Tablets for one day lie in a PP tray with four compartments. This part covers them, shows them, and uncovers one dose at a time. Heights are from the tray's underside, lengths from its middle.

- Tray: 105.5 mm long, ends arched at 17 mm radius, rim at 15.3 mm. Rails at the rim are 31 mm across. The sides step in at 6.3 mm, from 30.6 to 28.2 mm across.
- Ribs under the step, rounded at 0.8 mm radius, stand out 0.4 mm at ±13 mm and 0.6 mm at ±34.5 mm.
- Cross walls at 0 and ±26 mm end at 14.9 mm.
- The next box slides and rests on top. Top face no higher than 16.6 mm.
- The shut box drops past a sill into a shaft 107.6 mm long and 34.9 mm wide.
- Opens by thumb at 3 to 8 N, and withstands 50 N pressed down over a dose.
- Food contact; 1.4 million a year.

Clear food-grade PS shows the doses and costs less than polycarbonate. It is brittle, so whatever snaps may flex only a little.

A flat 1.2 mm plate slides on the rim and leaves a plain top for the next box. Pressed hard, it comes down on the cross walls. Its skirts, 84 mm long, run on the rails with 0.2 to 0.3 mm of play a side. Along their lower edges, beads reach about 0.7 mm under the tray's steps and keep the plate down. In the injection mould a slide from each end forms the room above them.

Lugs at ±35.6 mm stand 0.3 mm in from the beads. To open, they spread the skirts by 0.45 mm over the outer ribs, then by 0.25 mm at the inner ones. Notches at ±34.5 mm take the outer ribs when shut, so the skirts rest unstressed.

The plate is 106.7 mm long, 0.45 mm short of the shaft at each end, and its ends are bevelled underneath to slip off the sill.

The part in FreeCAD (millimetres):

```python
"""Lid."""

from math import radians, tan
import FreeCAD as App
import Part
from FreeCAD import Vector

least_draft = 0.5
root_r = 0.3  # broken edges
tray_l = 105.5
tray_h = 15.3
tray_end_r = 17
tray_w = 31
step_w = 28.2
step_z = 6.3
detent_r = 0.8
stop_x, stop_h = 34.5, 0.6  # higher ribs hold the lid shut, and at the third dose
lid_over, lid_t, skirt_l, skirt_h, skirt_r = 0.6, 1.2, 84, 13, 0.6
lid_w, play, lift_play = 34, 0.2, 0.2
nose_l, nose_h = 0.45, 0.8  # a bevel under the lid's ends slips off sills and over cross walls
bead_t, bead_gap = 1.1, 0.45  # the skirt's lower edge is set in as a bead, this far off the tray
lead_l, lead_angle = 1.5, 15  # lead-in at each end of a bead
lug_x, lug_h, notch_play = 35.6, 0.3, 0.1  # a lug near each end of a bead meets the tray's ribs
channel_draft = 0.15  # along the lid, on polished steel
pitch, lid_l = tray_h + lid_t, tray_l + 2 * lid_over
skirt_z, bead_z, bead_y = pitch - skirt_h, step_z - lift_play, step_w / 2 + bead_gap
stop_y = step_w / 2 + stop_h - detent_r
X, Y, Z = Vector(1, 0, 0), Vector(0, 1, 0), Vector(0, 0, 1)


def slope(length, angle):
    return length * tan(radians(angle))


def prism(points, direction):
    return Part.Face(Part.makePolygon(points + points[:1])).extrude(direction)


def edges_at(shape, direction, z):
    """The straight edges that run along a direction, within a degree or so, at height z."""
    return [
        e
        for e in shape.Edges
        if abs(e.CenterOfMass.z - z) < 1e-5 and abs(e.tangentAt(e.FirstParameter).dot(direction)) > 0.999
    ]


def posts(x, y, r, height):
    """Four upright cylinders, one in each quadrant."""
    return [Part.makeCylinder(r, height, Vector(px, py, skirt_z)) for px in (-x, x) for py in (-y, y)]


def channel():
    """The room between a lid's skirts, above their beads. It opens out slightly toward both ends."""
    x, y = skirt_l / 2, tray_w / 2 + play
    end_y = y + slope(x, channel_draft)
    outline = [(0, -y), (x, -end_y), (x, end_y), (0, y)]
    room = prism([Vector(px, py, bead_z) for px, py in outline], Z * (tray_h - bead_z))
    room = room.makeFillet(play, edges_at(room, X, bead_z) + edges_at(room, X, tray_h))
    return room.fuse(room.mirror(Vector(0, 0, 0), X)).removeSplitter()


def throat():
    """The room between the beads. Near each end a lug stands into it, beside a notch for the tray's outer rib."""
    height = bead_z - skirt_z
    x, lead_x = skirt_l / 2, skirt_l / 2 - lead_l
    end_y = bead_y + slope(lead_l, lead_angle)
    upper = [(-x, end_y), (-lead_x, bead_y), (lead_x, bead_y), (x, end_y)]
    lower = [(px, -py) for px, py in reversed(upper)]
    lugs = posts(lug_x, bead_y - lug_h + detent_r, detent_r, height)
    notches = posts(stop_x, stop_y, detent_r + notch_play, height)
    room = prism([Vector(px, py, skirt_z) for px, py in upper + lower], Z * height)
    return room.cut(lugs).fuse(notches).removeSplitter()


y, jog = lid_w / 2, lid_w / 2 - bead_y - bead_t
side = [(y - jog, skirt_z), (y - jog, bead_z - jog), (y, bead_z), (y - slope(pitch - bead_z, least_draft), pitch)]

# One rounded end of the plate, bevelled underneath; the arch trims its rim
end_r = tray_end_r + lid_over
end_x = lid_l / 2 - end_r
nose_r = end_r - nose_l
plate_end = Part.makeCone(nose_r, nose_r + lid_t * nose_l / nose_h, lid_t, Vector(-end_x, 0, tray_h))

# The skirts, whose ends follow the plate's arch and so lead the box in over the sill
a, b = Vector(-end_x, -end_r, skirt_z), Vector(end_x, -end_r, skirt_z)
c, d = Vector(end_x, end_r, skirt_z), Vector(-end_x, end_r, skirt_z)
outline = [
    Part.LineSegment(a, b),
    Part.Arc(b, Vector(lid_l / 2, 0, skirt_z), c),
    Part.LineSegment(c, d),
    Part.Arc(d, Vector(-lid_l / 2, 0, skirt_z), a),
]
arch = Part.Face(Part.Wire([curve.toShape() for curve in outline])).extrude(Z * skirt_h)
lid = Part.makeBox(skirt_l, 2 * lid_w, skirt_h, Vector(-skirt_l / 2, -lid_w, skirt_z))
lid = lid.makeFillet(skirt_r, edges_at(lid, Y, skirt_z))
lid = lid.fuse([plate_end, plate_end.mirror(Vector(0, 0, 0), X)]).removeSplitter()
lid = lid.common(arch).removeSplitter()

# The long sides, set in behind the beads so that the wall stays even
profile = side + [(-py, pz) for py, pz in reversed(side)]
section = prism([Vector(-lid_l, py, pz) for py, pz in profile], X * (2 * lid_l))
section = section.makeFillet(root_r, edges_at(section, X, skirt_z))
section = section.makeFillet(bead_t / 2, edges_at(section, X, bead_z - jog))

lid = lid.common(section).removeSplitter()
top = max(lid.Faces, key=lambda face: face.CenterOfMass.z)
lid = lid.makeFillet(root_r, top.Edges)
lid = lid.cut(channel()).cut(throat()).removeSplitter()

result = lid
Part.show(result)
```
